Design the cross rib for the upper limb of a punch press frame. The limb is a welded box: two side plates with inner faces 440 mm apart, a roof plate over the throat, and a top plate whose underside is 630 above that roof plate. The ribs stand upright across this box. They keep the side plates apart and stiffen the roof plate, from which a tool turret of about 10 kN (an estimate) hangs.

Measure from the frame's middle plane and the roof plate's upper face. A cable trough, 86 wide and 50 high, runs through all ribs. Its middle is 115 to the right and its underside 455 up. Cables and hoses rise out of it, so leave about 60 free above it and some room beside it.

Next to the ram, other plates come within 35 of a rib's mid-plane. The ribs are too heavy to place by hand, so give the crane something to hold. There are four in each frame, 480 a year.

A flat plate does all of this: 440 × 630, cut from 40 mm S235 and welded into the frame. It fills the box from side to side and from roof plate to top plate. Half its thickness is 20, inside the 35 that is free beside the ram.

The trough's window is 135 × 110 with corners of 15. Its lower edge is at 455, so the trough rests on it, and 60 stays free above the trough's sides. To the plate's edge there are still 45 of metal.

A hole of 160 in the middle takes a sling, because the rib weighs about 76 kg. Some 69 of metal remain between hole and window. The narrowest section is level with the hole, 280 × 40. Even if one rib carried the whole turret, that would see 10 000/11 200 = 0.9 N/mm², so the openings cost nothing that matters.

The model, in CadQuery:

```python
"""Upper rib."""

import cadquery as cq

FRAME_HALF = 260
SIDE_T = 40
WEB_HALF = FRAME_HALF - SIDE_T
THROAT_ROOF = 1465
THROAT_T = 60
TOP_Z = 2195
WEB_T = 40
SLING_HOLE = 160
TROUGH_X = 115
TROUGH_Z = 1980

TOP_UNDER = TOP_Z - WEB_T
TROUGH_WINDOW = ((-75, 60), (0, 110))
TROUGH_WINDOW_R = 15
high = TOP_UNDER - THROAT_ROOF - THROAT_T
trough_z = TROUGH_Z - THROAT_ROOF - THROAT_T

(left, right), (bottom, top) = TROUGH_WINDOW

sling_hole = (
    cq.Workplane("XZ")
    .center(0, high / 2)
    .circle(SLING_HOLE / 2)
    .extrude(WEB_T, both=True)
)

trough_window = (
    cq.Workplane("XZ")
    .center(TROUGH_X + (left + right) / 2, trough_z + (bottom + top) / 2)
    .rect(right - left, top - bottom)
    .extrude(WEB_T, both=True)
    .edges("|Y")
    .fillet(TROUGH_WINDOW_R)
)

result = (
    cq.Workplane("XY")
    .box(2 * WEB_HALF, WEB_T, high, centered=(True, True, False))
    .cut(sling_hole)
    .cut(trough_window)
)
```
